- The part of a blade nut that people see and turn, in the middle of a grinding jar. Repairers put a 12 mm spanner on it.
- Datum: its underside, on the axis.
- Core: a steel threaded insert, flush with the datum, 8.5 mm across and 9.5 mm long. It has an 11 x 1.5 mm flange at the bottom and a groove, 7.7 mm across, from 5 to 6.5 mm. Its outside is knurled, though drawn plain. It must neither turn nor pull out. Its M6 thread is open at the top.
- Shaft: ends 8.6 mm above the datum; food must not get in from above.
- Cup: a steel cup, 17.8 mm inside with a 1 mm inner corner, holds this part from below. Its five tabs fold inward at 3.5 mm height, to 7.2 mm radius.
- The blade's drive doesn't pass through the nut.
- Hot water, oil, spices; 18,000 rpm.
- 200,000 a year.

Steel already carries the thread, so the rest can be a moulding. I use PA6, which stands hot water and oil, and mould it straight over the insert. The nylon fills the groove and locks the insert against pull-out. It also fills the knurl, which takes the spanner's torque and keeps the insert from turning.

The hexagon is 12 mm across flats, with 0.5 degrees of draft, and leaves about 1.7 mm of nylon beside the insert. It stands 15 mm above the flange, so a spanner gets a long hold well clear of the blade.

Above the insert, a core pin that reaches through the thread hollows the cap up to 16 mm. This avoids a thick lump that would sink, and leaves a closed 2.5 mm crown against food.

The flange is 17.5 mm across and 3.5 mm thick, so it drops into the cup and ends where the tabs fold. Its lower edge is rounded to 1 mm to match the cup's corner, and its upper edge to 0.5 mm for the tabs' bend.

The part in OpenSCAD (millimetres):

```openscad
// Nut cap.

$fn = 96;

CUP_T = 0.5;  // sheet of the steel cup
CUP_BEND = 1;  // inner corner radius of the steel cup
NUT_AF = 12;  // for a spanner of 12
NUT_H = 18.5;
NUT_FLANGE_D = 17.5;
NUT_FLANGE_T = 3.5;
NUT_TAPER = 0.5;  // degrees per side
NUT_FILLET = 0.6;
INSERT_D = 8.5;
INSERT_L = 9.5;
INSERT_FLANGE_D = 11;
INSERT_FLANGE_T = 1.5;
GROOVE_D = 7.7;
GROOVE_Z = 5;
GROOVE_W = 1.5;

ARC_STEPS = 16;
eps = 0.01;

function arc(centre, r, from, to) = [
    for (i = [0 : ARC_STEPS])
        let (a = from + (to - from) * i / ARC_STEPS)
            centre + r * [cos(a), sin(a)]
];

// distance from the axis to a flat of the hexagon, at height z
function flat_x(z) = NUT_AF / 2 - (z - NUT_FLANGE_T) * tan(NUT_TAPER);

module flange() {
    rotate_extrude()
        polygon(concat(
            [[0, 0]],
            arc([NUT_FLANGE_D / 2 - CUP_BEND, CUP_BEND], CUP_BEND, -90, 0),
            arc([NUT_FLANGE_D / 2 - CUP_T, NUT_FLANGE_T - CUP_T], CUP_T, 0, 90),
            [[0, NUT_FLANGE_T]]
        ));
}

module hexagon() {
    r = NUT_FILLET;
    root_z = NUT_FLANGE_T + r;
    top_z = NUT_H - r;
    root_x = flat_x(root_z) + r / cos(NUT_TAPER);
    top_x = flat_x(top_z) - r / cos(NUT_TAPER);

    // section through the flats, widened to the corners
    rotate_extrude($fn = 6)
        scale([1 / cos(30), 1])
            polygon(concat(
                [[0, NUT_FLANGE_T / 2], [root_x, NUT_FLANGE_T / 2]],
                // the root of the hexagon on the flange
                arc([root_x, root_z], r, 270, 180 + NUT_TAPER),
                arc([top_x, top_z], r, NUT_TAPER, 90),
                [[0, NUT_H]]
            ));
}

// seat of the insert, whose knurl is drawn plain
module cavity() {
    rotate_extrude()
        polygon([
            [0, -eps],
            [INSERT_FLANGE_D / 2, -eps],
            [INSERT_FLANGE_D / 2, INSERT_FLANGE_T],
            [INSERT_D / 2, INSERT_FLANGE_T],
            [INSERT_D / 2, GROOVE_Z],
            [GROOVE_D / 2, GROOVE_Z],
            [GROOVE_D / 2, GROOVE_Z + GROOVE_W],
            [INSERT_D / 2, GROOVE_Z + GROOVE_W],
            [INSERT_D / 2, INSERT_L],
            [2.4, INSERT_L],
            [2.25, NUT_H - 2.5],  // cored through the thread
            [0, NUT_H - 2.5]
        ]);
}

difference() {
    union() {
        flange();
        hexagon();
    }
    cavity();
}
```
